The gearbox of a robot vacuum's brush roller needs its first reduction gear, which takes the motor's speed down and passes it to an idler. Heights are in millimetres from the outer face of the case's floor, which is 1.5 thick.

- Motor pinion: acetal, module 0.5, 12 teeth, shift +0.3, centre distance 17, z 1.5 to 4.4.
- Idler: acetal, module 0.6, 44 teeth, shift -0.3, centre distance 17.1, z 4.7 to 11.1.
- It turns on a fixed steel pin, 2 in diameter, between a boss 5.4 wide that ends at z 2.5 and a ring in the lid, 6.6 inside and 9 outside, at z 11.4.
- From the motor to the idler's teeth the speed must fall as 56:12, then 44:13.
- 2,200 rpm, 0.06 N m at peak, in grease.
- 300,000 a year.

The ratios fix a 56-tooth wheel and a 13-tooth pinion. I mould them as one piece, so no joint has to carry the torque. Both mates are acetal, so this gear is nylon.

Thirteen teeth would be undercut at 20 degrees unless shifted by at least (17 - 13) / 17 = 0.24. I use +0.3, and -0.3 on the large wheel to keep the 17 mm centres.

The wheel is 2.5 mm thick. The pinion runs up to z 11.3 and covers the idler's full 6.4 mm. There the force is 60 / 3.9 = 15 N, and with a form factor of 0.3 the teeth see 13 MPa.

The bore is 2.12 mm on the 2 mm pin and 8.7 mm long, so the gear can hardly tilt. A recess 22 mm wide and 0.8 mm deep drops over the boss. It leaves 0.1 mm of play below, and another 0.1 mm remains under the lid's ring. The gate sits on the pinion's end face, inside that ring, so the teeth stay clean.

CAD program (CadQuery, mm):

```python
"""Roller first gear."""

from math import acos, cos, degrees, pi, radians, sin, tan
import cadquery as cq

FIRST_WHEEL = (0.5, 56, -0.3)
FIRST_PINION = (0.6, 13, 0.3)
BACKLASH = 0.12  # times the module, off each gear
CASE_DEPTH = 13.6
PLANE_A = (1.8, 4.3)
PLANE_D = (4.7, 11.1)
PIN_D = 2


def polar(r, angle, about=(0, 0)):
    return about[0] + r * cos(radians(angle)), about[1] + r * sin(radians(angle))


def teeth(level, module, count, shift):
    """Involute teeth at 20 degrees; the first points along +x."""
    pressure, pitch_r = radians(20), module * count / 2
    base, tip, root = pitch_r * cos(pressure), pitch_r + module * (1 + shift), pitch_r - module * (1.25 - shift)
    involute = lambda a: tan(a) - a
    half = lambda r: degrees((pi / 2 + 2 * shift * tan(pressure) - BACKLASH) / count + involute(pressure) - involute(acos(min(base / r, 1))))
    mid = (max(base, root) + tip) / 2
    flank = lambda r, side, a: polar(r, a + side * half(r))

    profile = cq.Workplane("XY", origin=(0, 0, level)).moveTo(*flank(root, -1, 0))
    for k in range(count):
        a = 360 * k / count
        if k:
            profile = profile.lineTo(*flank(root, -1, a))
        profile = (
            profile.threePointArc(flank(mid, -1, a), flank(tip, -1, a))
            .lineTo(*flank(tip, 1, a))
            .threePointArc(flank(mid, 1, a), flank(root, 1, a))
        )
    return profile.close()


wheel = teeth(PLANE_A[0], *FIRST_WHEEL).extrude(PLANE_A[1] - PLANE_A[0])
pinion = teeth(PLANE_A[1], *FIRST_PINION).extrude(PLANE_D[1] + 0.2 - PLANE_A[1])
recess = cq.Workplane("XY").circle(22 / 2).extrude(PLANE_A[0] + 0.8)
bore = cq.Workplane("XY").circle((PIN_D + 0.12) / 2).extrude(CASE_DEPTH)

result = wheel.union(pinion).cut(recess).cut(bore)
```
